Through this line a pump draws HF, HCl, peroxide or ammonia from a drum, up to 19 L/min at 15 to 35 °C. No metal may touch the liquid.

All positions are from the tube's seat in the first fitting, with x to the right, y to the rear and z up:
- The first fitting, a union in a wall, points to the rear.
- The second seat is at (-185, 95, -297), in a valve block's fitting that points up.
- Both are flare fittings for 19.05 x 1.57 mm tube. Each nut covers the last 22 mm.
- Another valve block with its end fitting fills x = -340 to -40 and z = -125 to -55, in the plane of the second seat.
- From that fitting a 19 mm tube runs to the right, its axis at y = 119, z = -90.

One per cabinet, 20 cabinets a year.

PFA withstands all four liquids, and its ends can be flared for the fittings. The line is one length of 19.05 x 1.57 tube, bent hot; elbows would add joints that can draw air on the suction side.

The direct way is blocked by the upper valve block. The line therefore runs 95 mm to the rear, 200 mm down beside the block, 185 mm to the left beneath it and 97 mm down into its fitting. It clears the block's end fitting by 30 mm and its underside by 65. The crossing tube is the tight place, with 5 mm between the two.

Three bends of 40 mm radius leave 55 and 57 mm straight at the ends, of which the nuts take 22. At 19 L/min the 15.9 mm bore carries 1.6 m/s, which keeps the suction loss low.

The part in build123d (millimetres):

```python
"""Suction line."""

from build123d import *

CUT = Mode.SUBTRACT


def row(count, pitch, centre=0):
    return [centre + (k - (count - 1) / 2) * pitch for k in range(count)]


DEPTH = 900
WALL = 15
INNER_Y = (WALL, DEPTH - WALL)
BAY_WALL_Y = (645, 660)
BOARD = 20
BOARD_Y = INNER_Y[1] - BOARD
TUBE_D = 19.05
TUBE_WALL = 1.57
TUBE_R = 40
TUBE_SEAT = 28
PUMP_SIDE = 140
FOOT_PLATE = (60, 284, 12)
PIPE_Y = BOARD_Y - FOOT_PLATE[2] - PUMP_SIDE / 2
VALVE_X, VALVE_Z, VALVE_COUNTS, VALVE_PITCH = (520, 550), (1330, 1600), (3, 4), 60  # inlet block, outlet block
STATIONS = [row(n, VALVE_PITCH) for n in VALVE_COUNTS]
BLOCK_WIDTH = 70
HOSE_X = 765
SUCTION_Z = 1690
SUCTION_LOOP_Z = 1490
(RINSE_X, PURGE_X, DRUM_X), (WASTE_X, SUPPLY_X, FILLING_X, RETURN_X) = ([x + u for u in us] for x, us in zip(VALVE_X, STATIONS))
BRANCH_Z = [z + BLOCK_WIDTH / 2 + TUBE_SEAT for z in VALVE_Z]
BAY_SEAT = BAY_WALL_Y[1] + TUBE_SEAT
SUCTION_LINE = [(HOSE_X, BAY_SEAT, SUCTION_Z), (HOSE_X, PIPE_Y, SUCTION_Z), (HOSE_X, PIPE_Y, SUCTION_LOOP_Z), (DRUM_X, PIPE_Y, SUCTION_LOOP_Z), (DRUM_X, PIPE_Y, BRANCH_Z[0])]
corners = SUCTION_LINE
d = TUBE_D
radius = TUBE_R

path = [Vector(p) - Vector(corners[0]) for p in corners]
with BuildPart() as part:
    with BuildLine() as line:
        FilletPolyline(*path, radius=radius) if len(path) > 2 else Line(*path)
    with BuildSketch(Plane(path[0], z_dir=path[1])) as section:
        Circle(d / 2)
        Circle(d / 2 - TUBE_WALL, mode=CUT)
    sweep(section.sketch, line.line)

result = part.part
```
